This piece holds the rear end of a guide wheel's axle above a linear drive. A second bracket holds the front end. Ten a year, for indoor use.

Take the middle of the drive's top edge as datum, seen square to its rear face. That face is 38 mm wide and offers two M5 threads at 10 mm left and right, 8 mm below the edge. Only the top 16 mm of the face is fixed; below that begins the way of a slide, which itself stops 25 mm short of the fixed part, and nothing may hang into its way.

The axle is clamped by an M6 screw, 29.5 mm to one side and 84.5 mm above the datum. The spacer on the axle ends in the same plane as the drive's rear face. The wheel is 78 mm across and 14.5 mm wide, and turns 0.75 mm inside that plane.

Wick tension loads the axle with up to 40 N, mostly downward. Assume that this piece may have to carry all of it.

Both seats lie in one plane, so the bracket can be a flat sheet with no bend. I cut it by laser from 3 mm mild steel, deburr it and zinc plate it.

A tab 34 mm wide reaches down exactly 16 mm and stops where the slide's way begins. Two 5.5 mm holes take its screws. Above the edge the sheet widens to about 57 mm and leans over to the axle's side, where a 6.6 mm hole has 5.2 mm of metal beside it and 7.2 mm above it.

If this sheet carries all 40 N at 29.5 mm, the moment is 1.2 N m. The tab's section modulus is 34² x 3 / 6 = 578 mm³, which gives 2 N/mm². The wheel's middle also lies 8 mm in front of the sheet, so 9.5 mm from the middle of its thickness, and 40 N there bend the tab out of its plane with 0.38 N m. That way its section modulus is only 34 x 3² / 6 = 51 mm³, which gives 7.5 N/mm². Together that is about 10 N/mm², and mild steel yields at about 235. Strength therefore doesn't set the thickness. Large radii of 25 mm lead from the tab into the cheek, and the upper corners are rounded because the piece stands in the open.

The part in OpenSCAD (millimetres):

```openscad
// Rear bracket. A flat cheek; its tab lies on the back of the lift's upper cap.

$fn = 96;

BOTH = [-1, 1];
CLEARANCE_M5 = 5.5;
CLEARANCE_M6 = 6.6;
LIFT_X = -18.5;
LIFT_TOP = 399;
LIFT_CAP = 16;
WHEEL_X = -48;
WHEEL_Z = 483.5;
BRACKET_T = 3;
BRACKET_X0 = -38;
BRACKET_X1 = 20;
BRACKET_H = 95;
BRACKET_KNEE = 46;
BRACKET_CROWN = -2;
CHEEK_TAB_W = 34;
CHEEK_SCREW_X = 10;
eps = 0.01;

// The arc that rounds corner p, on the way from a to b.
function rounded(a, p, b, r, steps = 24) =
    let (
        d1 = p - a,
        d2 = b - p,
        heading = atan2(d1.y, d1.x),
        turn = atan2(cross(d1, d2), d1 * d2),
        side = sign(turn),
        setback = r * tan(abs(turn) / 2),
        centre = p - setback * [cos(heading), sin(heading)]
                   + side * r * [-sin(heading), cos(heading)]
    )
    [for (i = [0 : steps])
        let (angle = heading + turn * i / steps)
        centre + side * r * [sin(angle), -cos(angle)]];

// A polygon of corners [u, v, radius].
module outline(corners) {
    n = len(corners);
    polygon([
        for (i = [0 : n - 1])
            let (
                a = corners[(i + n - 1) % n],
                p = corners[i],
                b = corners[(i + 1) % n]
            )
            each rounded([a.x, a.y], [p.x, p.y], [b.x, b.y], p[2])
    ]);
}

AXLE_HOLE = [WHEEL_X - LIFT_X, WHEEL_Z - LIFT_TOP];
CHEEK_SCREWS = [for (s = BOTH) [s * CHEEK_SCREW_X, -LIFT_CAP / 2]];

half = CHEEK_TAB_W / 2;
CHEEK = [
    [BRACKET_X1, BRACKET_KNEE, 25],
    [BRACKET_CROWN, BRACKET_H, 12],
    [BRACKET_X0, BRACKET_H, 8.5],
    [BRACKET_X0, BRACKET_KNEE, 25],
    [-half, 0, 25],
    [-half, -LIFT_CAP, 3],
    [half, -LIFT_CAP, 3]
];

module hole(at, d) {
    translate([at.x, at.y, -eps])
        cylinder(d = d, h = BRACKET_T + 2 * eps);
}

module bracket() {
    difference() {
        linear_extrude(BRACKET_T)
            outline(CHEEK);
        hole(AXLE_HOLE, CLEARANCE_M6);
        for (at = CHEEK_SCREWS)
            hole(at, CLEARANCE_M5);
    }
}

bracket();
```
